- Guides one end of a gripper's cam pin along a slot in the body, and takes the pin's side load there.
- Datum: the pin's axis. The pin is 5 mm in diameter, hardened, and passes square through the slot.
- The slot is 10 mm wide and 34.1 mm long, with corners rounded by 2.2 mm, in a black-anodised aluminium cheek 7.8 mm thick. A cover plate closes it outside; a roller runs next to it inside.
- Travel is 20 mm, at 350 mm/s, and up to 0.9 mm more at the open end, where a rubber stop gives. The slot is centred on these 20.9 mm, and the slider must never touch the slot's ends.
- Side load: up to 1,100 N, as the jaws clamp.
- Greased, but open to oil and dirt.
- 2,000 a year.

A bare 5 mm pin would bear on the aluminium along a line. Flat sides spread the load instead: 12 mm of length, less the rounded corners, leaves 8 mm of flat, and 1,100 N over 8 x 6.9 mm is 20 MPa.

The slot leaves 34.1 − 20.9 = 13.2 mm for the slider, so 12 mm keeps 1.2 mm free in all, 0.6 mm at each end. It is 7.5 mm thick in the 7.8 mm cheek, so the cover plate cannot clamp it. Across the slot it has 0.04 mm of play, which keeps the pin square to its travel.

The slot's own corners set those of the slider. The slot curves in from 2.2 mm before its end, and at the end of the travel the slider is 0.6 mm from it. With corners of 1.5 mm the flat would reach to 0.6 + 1.5 = 2.1 mm from the slot's end, so a slider pressed to one side would run 0.1 mm into the curve and touch. The corners are therefore rounded by 2 mm: the flat ends at 2.6 mm, 0.4 mm short of the curve.

Milled from 42CrMo4 and hardened, it stands up to the hard pin in its bore. The two flats and the bore are ground, and all edges are broken by 0.3 mm so they don't scrape the anodising.

CAD program (CadQuery, mm):

```python
"""Slider."""

import cadquery as cq

LEAD = 0.3  # chamfer round both faces and at the bore
CAM_PIN_D = 5
PIN_PLAY = 0.03  # the pin is bought to size, so the play is added to the bore
GUIDE_W = 10
SLIDER_L, SLIDER_T, SLIDER_R, SLIDER_PLAY = 12, 7.5, 2, 0.04  # R keeps the flats clear of the slot's 2.2 mm corners

slider = (
    cq.Workplane("XY")
    .box(GUIDE_W - SLIDER_PLAY, SLIDER_L, SLIDER_T, centered=(True, True, False))
    .edges("|Z")
    .fillet(SLIDER_R)
    .faces(">Z")
    .workplane()
    .hole(CAM_PIN_D + PIN_PLAY)
    .faces("|Z")
    .edges()
    .chamfer(LEAD)
)

result = slider
```
